Please design the fixed core of a drone's outrunner motor. It carries the stator and both bearings, and bolts to the motor housing.

Heights are from the housing's seat, on the rotor axis. The seat is a recess 46.1 mm across and 1 mm deep, with four M4 screws coming up through 4 mm of floor on a 35 mm circle and a 17.5 mm hole in the middle. The stator, 25 mm in the bore, sits from 10 to 28 mm. Its copper hangs 3.5 mm lower, outside radius 18.5. Two bearings, 19 mm outside and 5 mm wide, sit at 0 to 5 and 22 to 27 mm, with a spacer between their outer rings. They go in from below.

The propeller pulls up with 89 N at worst, passed through the spacer to the upper bearing. Motor torque peaks at 3 N m. 900 a year, outdoors.

Everything here is round and must share one axis, or the rotor rubs on the stator. So it is turned: the foot and the bearing bore in one chucking, then the tower, which centres the stator, on an arbor in that bore. Only about 3 mm of wall fits between a 19 mm bearing and a 25 mm stator, and the M4 threads are short, so I use 7075-T6. Bare, it would pit outdoors, so it is anodised, and the fits hold after the coat.

The 46 mm foot centres in the recess. It is 6 mm thick, which leaves 0.5 mm under the copper. Four M4 threads go right through it. A 28 mm step at 10 mm sets the stator's height, and the 24.96 mm tower above leaves a thin gap for adhesive.

The 19 mm bore runs straight to a lip 1 mm thick at the top. The lip stops the upper bearing and takes the propeller's pull: 89 N / (π x 19 x 1) is about 1.5 MPa in shear.

The part in build123d (millimetres):

```python
"""Motor base."""

import math
from build123d import *

BASE_D, BASE_T, BASE_PCD = 46, 6, 35
STATOR_BORE = 25
STATOR_Z = 10
STATOR_H = 18
STATOR_STEP = 28
BEARING = (10, 19, 5)  # 6800, sealed on both sides
LIP_D, LIP_T = 17, 1
TOWER_H = STATOR_Z + STATOR_H
QUADRANTS = [(sx, sy) for sx in (1, -1) for sy in (-1, 1)]
BASE_SCREWS = [(sx * BASE_PCD / math.sqrt(8), sy * BASE_PCD / math.sqrt(8)) for sx, sy in QUADRANTS]


def half_section(points):
    """Half of a turned section, from (radius, z) corners."""
    with BuildSketch(Plane.XZ) as section:
        Polygon(*points, align=None)
    return section.sketch


BASE_OUTSIDE = [(STATOR_BORE / 2 - 0.52, TOWER_H), (STATOR_BORE / 2 - 0.02, TOWER_H - 0.5), (STATOR_BORE / 2 - 0.02, STATOR_Z), (STATOR_STEP / 2, STATOR_Z), (STATOR_STEP / 2, BASE_T),
                (BASE_D / 2, BASE_T), (BASE_D / 2, 0.4), (BASE_D / 2 - 0.4, 0)]
BASE_INSIDE = [(BEARING[1] / 2 + 0.4, 0), (BEARING[1] / 2, 0.4), (BEARING[1] / 2, TOWER_H - LIP_T), (LIP_D / 2, TOWER_H - LIP_T), (LIP_D / 2, TOWER_H)]

with BuildPart() as base:
    revolve(half_section(BASE_OUTSIDE + BASE_INSIDE), Axis.Z)
    with Locations(*BASE_SCREWS):
        Hole(2)

result = base.part
```
